- The dust bin of a robot vacuum has an emptying hole in its back wall, 20 mm wide and 22 high. This part keeps it shut in use and lets a dock suck the dust out.
- Outside the wall, a foam frame seals the way to the dock. Its opening is 23.6 x 28.3 mm, 1.8 mm beyond the hole at the sides, 1.9 below and 4.4 above.
- The bin is lifted out past this frame, so nothing may stand proud of the wall. The wall may be hollowed by 0.5 mm.
- In use, the robot's fan draws the part against the hole with up to 18,500 Pa.
- Fine dust, hair, rinsing with water.
- 200,000 a year.

A valve that only has to open outward and fall back needs no hinge or spring: a piece of rubber sheet, stuck down along one edge, does both. EPDM stays supple after rinsing. Sheet is cut on a steel-rule die, far cheaper than a moulded flap.

The whole thickness is 0.5 mm, all that the hollow allows, so the foam frame slides over it. The size is 22.8 x 27.5 mm. That overlaps the hole by 1.4 mm at the sides and 1.5 below, and keeps clear of the frame when it swings. It reaches 4 mm above the hole. The corners have a radius of 1.5 mm, so they don't catch.

The fan's suction helps it to seal, but is also the risk: 18,500 Pa on 20 x 22 mm is 8 N, and a plain 0.5 mm sheet is sucked in past its narrow overlap. Sagging into the hole, which is 84 mm round, it pulls at the edge with at least 18,500 Pa x 440 mm² / 84 mm = 97 N/m. The 1.4 mm overlap is pressed on with 26 N/m; with a friction of 0.5, as for dusty or wet rubber, and a quarter turn round the hole's edge, that holds only 26 x 0.5 x 2.2 = 29 N/m. Less suction doesn't help, as pull and grip fall alike.

So the flap has a stiff back: the EPDM is 0.3 mm thick, and a deburred plate of stainless spring steel, 22 x 24 mm and 0.15 mm thick, is bonded to its outside so that it reaches 1 mm past the hole all round. With 0.05 mm of glue, this still fills only the 0.5 mm hollow. At 18,500 Pa the plate bends in by about 0.2 mm, at 110 MPa, which such steel bears easily. Above it, 3 mm of bare rubber remain for the bend and the glued edge. This needs a test with the inlet blocked.

The model, in CadQuery, draws the steel plate and its glue as one layer of 0.2 mm:

```python
"""Bin flap, seen from behind the robot: x from the robot's middle, y up from the floor, z out of the bin's wall. BIN_EMPTYING gives two corners of the hole."""

import cadquery as cq

BIN_EMPTYING = (-68, 32, -48, 54)
FLAP_SHEET, FLAP_RUBBER = 0.5, 0.3  # the whole flap, and its EPDM alone
PLATE_LAP = 1  # the steel plate reaches so far past the hole


def rounded_plate(x0, y0, x1, y1, r, z0, z1):
    return (
        cq.Workplane("XY", origin=((x0 + x1) / 2, (y0 + y1) / 2, z0))
        .rect(x1 - x0, y1 - y0)
        .extrude(z1 - z0)
        .edges("|Z")
        .fillet(r)
    )


x0, z0, x1, z1 = BIN_EMPTYING
rubber = rounded_plate(x0 - 1.4, z0 - 1.5, x1 + 1.4, z1 + 4, 1.5, 0, FLAP_RUBBER)
plate = rounded_plate(
    x0 - PLATE_LAP, z0 - PLATE_LAP, x1 + PLATE_LAP, z1 + PLATE_LAP, 1.5, FLAP_RUBBER, FLAP_SHEET
)  # the steel plate, 0.15 thick, on 0.05 of glue

result = rubber.union(plate)
```
